Please close the open gallery in the back of a herbicide manifold. There are five manifolds in each robot, so 150 a year.

The manifold is a bar of stainless 316, 260 mm long and 30 high. Datum is the middle of its lower rear edge, z up. The gallery is a slot with round ends, 257.6 × 8 mm, centred at z = 10. Screw heads sink into the same face in 8 mm counterbores centred at z = 23. The next manifold starts 0.4 mm beyond each end, and an electronics case leaves 2 mm of room behind the face. Five 9.5 mm bosses of that case stand on the face itself, also centred at z = 23.

The liquid is herbicide at up to 4 bar, and the closure must stay tight for good. It is never opened; the gallery is rinsed through its ports.

A joint that is never opened needs no gasket or screws, so this is a plain strip welded all round. I use 316 like the manifold: it stands the herbicide and welds to the bar without a change of alloy. Both are passivated together afterwards.

The strip is laser-cut, 260 × 14 × 2 mm. It laps the slot by 3 mm above and below, and by 1.2 mm at the tips of its round ends, where the manifold itself stops. Its upper edge at z = 17 stays 2 mm below the counterbores and 1.25 mm below the case's bosses, so a fillet weld with legs of 1 mm keeps off both. No weld may rise above the strip's outer face, because the case lies against it. At its ends the strip is flush with the bar and the next manifold is only 0.4 mm away, so there the seam is fused without filler and dressed flush.

Two millimetres is all the room there is, and it is enough. The liquid pushes the strip off the bar, so only the welds hold it, 14 mm apart. At 4 bar, bending is 0.75 × 0.4 × 14² / 2² = 15 MPa. The whole push on the weld is at most 0.4 × 260 × 14 = 1.5 kN. Even if the two long welds take it alone, their 0.7 mm throats see only 1500 / (2 × 260 × 0.7) = 4 MPa.

The part in build123d (millimetres):

```python
"""Manifold strip. Its origin is the middle of the face that lies on the bar, at the brief's z = 10; here z points out of the bar."""

import math
from functools import cache
from build123d import *

SHEET = 2
MANIFOLD = (260, 20, 30)


def outline(points):
    """A face through corners (x, y) or (x, y, radius)."""
    spots, runs = [Vector(*p[:2]) for p in points], []
    for k, b in enumerate(spots):
        radius = points[k][2] if len(points[k]) > 2 else 0
        u, v = (spots[k - 1] - b).normalized(), (spots[(k + 1) % len(spots)] - b).normalized()
        if radius:
            half = math.radians(u.get_angle(v)) / 2
            reach = radius / math.tan(half)
            runs.append((b + u * reach, b + (u + v).normalized() * (radius / math.sin(half) - radius), b + v * reach))
        else:
            runs.append((b,))
    edges = []
    for run, after in zip(runs, runs[1:] + runs[:1]):
        if len(run) == 3:
            edges.append(Edge.make_three_point_arc(*run))
        if (after[0] - run[-1]).length > 1e-6:
            edges.append(Edge.make_line(run[-1], after[0]))
    face = Face(Wire(edges))
    return face if face.normal_at().Z > 0 else -face


def panel(x0, y0, x1, y1, r=0):
    return outline([(x0, y0, r), (x1, y0, r), (x1, y1, r), (x0, y1, r)])


def pad(plane, face, amount, mode=Mode.ADD):
    extrude(plane * face, amount=amount, dir=plane.z_dir, mode=mode)


@cache
def make_manifold_strip():
    with BuildPart() as strip:
        pad(Plane.XY, panel(-MANIFOLD[0] / 2, -7, MANIFOLD[0] / 2, 7, 1), SHEET)
    return strip.part


result = make_manifold_strip()
```
